- Two of these carry the push handle of a 150 kg floor scrubber, one on each side.
- Datum: the rear face of a 10 mm steel foot plate, against which the post stands square. The axis is level.
- At the other end is the handle, a steel tube of 32 × 2 mm. Its centre line crosses the post's axis 156 mm from the datum. The post enters through a 20 mm hole in the tube's front wall; in line with it, the rear wall has a 14 mm hole for the screw and its key.
- An M8 × 60 socket-head screw (head 13 mm) lies on the post's axis. It passes the foot plate and a 6 mm bracket, and ends in a nut 5.5 mm high. It must be tightened from behind, with the handle already joined on.
- The post passes an opening 25 mm wide in a plastic shell.
- Load: 500 N downward on the middle of the handle, 178 mm from the datum, shared by both posts.
- 6,000 a year, indoors, often wiped wet.

The screw has to sit inside the post, so the post is a bar drilled from both ends. A 14 mm well admits the head and the key from behind; a 9 mm hole takes the shank. The head seats 37 mm from the foot: 37 + 10 + 6 + 5.5 = 58.5 mm, which a 60 mm screw just fills.

Bright bar of 20 mm leaves 2.5 mm round the post in the shell. Each post takes 250 N. At the foot that is 250 × 178 = 44.5 N m on a section with a 9 mm bore; at the well's floor, 250 × 141 = 35 N m on one with a 14 mm bore. Both come to 59 MPa, a quarter of the yield strength of S235, so one post alone would survive the whole load.

Mild steel welds readily to foot and tube. The post runs 156 mm, to the tube's centre line. It is turned in two clampings, and coated after welding.

CAD program (build123d, mm):

```python
"""Handle post.

The datum is z = 0, and z runs along the post's axis toward the handle; on the scrubber this axis lies level.
TOP_BRACKET_Y, POST_Y and POST_END are counted from the scrubber's drive axle.
"""

from build123d import *

CLEAR = {3: 3.4, 4: 4.5, 5: 5.5, 6: 6.6, 8: 9}  # clearance holes, ISO 273 medium
TOP_BRACKET_Y = 156
POST_D = 20
FOOT_T = 10
POST_Y, POST_END, POST_FLOOR, POST_WELL = TOP_BRACKET_Y + FOOT_T, 322, 37, 14


def outline(corners, radius=0):
    """A flat face through corners (u, v) or (u, v, radius)."""
    with BuildSketch() as sketch:
        turn = sum(a[0] * b[1] - a[1] * b[0] for a, b in zip(corners, [*corners[1:], corners[0]]))
        Polygon(*[c[:2] for c in corners][::1 if turn > 0 else -1], align=None)
        for u, v, r, *_ in ((*c, radius) for c in corners):
            if r:
                fillet(sketch.vertices().sort_by_distance((u, v, 0))[0], r)
    return sketch.face()


def turned(profile):
    """A solid of revolution about z through (radius, z)."""
    return Solid.revolve(Plane.XZ * outline(profile), 360, Axis.Z)


def handle_post_profile():
    length = POST_END - POST_Y
    return [(CLEAR[8] / 2, 0), (POST_D / 2, 0), (POST_D / 2, length), (POST_WELL / 2, length), (POST_WELL / 2, POST_FLOOR), (CLEAR[8] / 2, POST_FLOOR)]


with BuildPart() as post:
    add(turned(handle_post_profile()))

result = post.part
```
